Inside the round base of a robot arm, two cable sleeves of 22 mm diameter lie side by side on centre radii of 154 and 184 mm and roll up and down their track as the arm turns; this part is the track's floor. Measured from the base's axis and counter-clockwise from the connector side, the track runs from 92° to 298°. The part rests 28 mm above the base's underside on 12 mm wide radial ribs at 90°, 150°, 210° and 270°, which rise toward the centre inside 120 mm radius, and on posts; M6 threads lie at 134 mm radius at 90°, 150°, 210° and 298°, and at 164 mm at 310°, the last two shared with the sleeves' clips. The drum's wall is at 212 mm, some condensation gathers below, and the yearly need is 400.

Only the sleeves' weight rests here, so thin sheet will do: 1.5 mm DC01, laser-cut flat and zinc-plated against the damp below.

It is a ring sector from 124 to 205 mm radius. The inner edge stays off the ribs' slopes, which begin at 120 mm, and the outer edge leaves 7 mm to the wall. The outer sleeve ends at 195 mm, so it never rides on a cut edge. The sector runs from 82° to 318°, 10° past the farthest point of the rolling bend and far enough the other way to lie under both clips.

Five 6.6 mm holes match the threads. The three plain screws stand at 134 mm, where a head reaches 139 mm and the inner sleeve begins at 143 mm, so the track stays free. The other two screws also hold the clips. The four corners are rounded to 10 mm.

The model, in CadQuery:

```python
"""Harness tray, about the base's axis, with x toward the connector side; z = 0 is the tray's underside, 28 mm above the base's."""

import math
import cadquery as cq

CLEARANCE = {2: 2.4, 3: 3.4, 4: 4.5, 5: 5.5, 6: 6.6, 8: 9, 10: 11, 16: 18}
CLIP_REACH = 9


def sin(a):
    return math.sin(math.radians(a))


def cos(a):
    return math.cos(math.radians(a))


def polar(r, a):
    return r * cos(a), r * sin(a)


PEDESTAL_RIBS = 6
TRAY_THICK = 1.5
TRAY_RADII = (124, 205)
TRAY_SPAN = (-278, -42)
LOOP_D = 22  # each sleeve, over a 20 mm bundle of four cables
LOOP_RADII = (154, 184)
LOOP_CLIPS = {"base": (-62, -50), "turret": (-66, -54)}
LOOP_SCREW_RADII = [r - LOOP_D / 2 - CLIP_REACH for r in LOOP_RADII]
RIB_ANGLES = [360 * (k + 0.5) / PEDESTAL_RIBS for k in range(PEDESTAL_RIBS)]
TRAY_POINTS = [*map(polar, LOOP_SCREW_RADII, LOOP_CLIPS["base"]), *[polar(LOOP_SCREW_RADII[0], a) for a in RIB_ANGLES[1:4]]]

inner, outer = TRAY_RADII
first, last = TRAY_SPAN
middle = (first + last) / 2

tray = (
    cq.Workplane("XY")
    .moveTo(*polar(inner, first))
    .lineTo(*polar(outer, first))
    .threePointArc(polar(outer, middle), polar(outer, last))
    .lineTo(*polar(inner, last))
    .threePointArc(polar(inner, middle), polar(inner, first))
    .close()
    .extrude(TRAY_THICK)
    .edges("|Z")
    .fillet(10)
    .faces(">Z")
    .workplane(origin=(0, 0, 0))
    .pushPoints(TRAY_POINTS)
    .hole(CLEARANCE[6])
)

result = tray
```
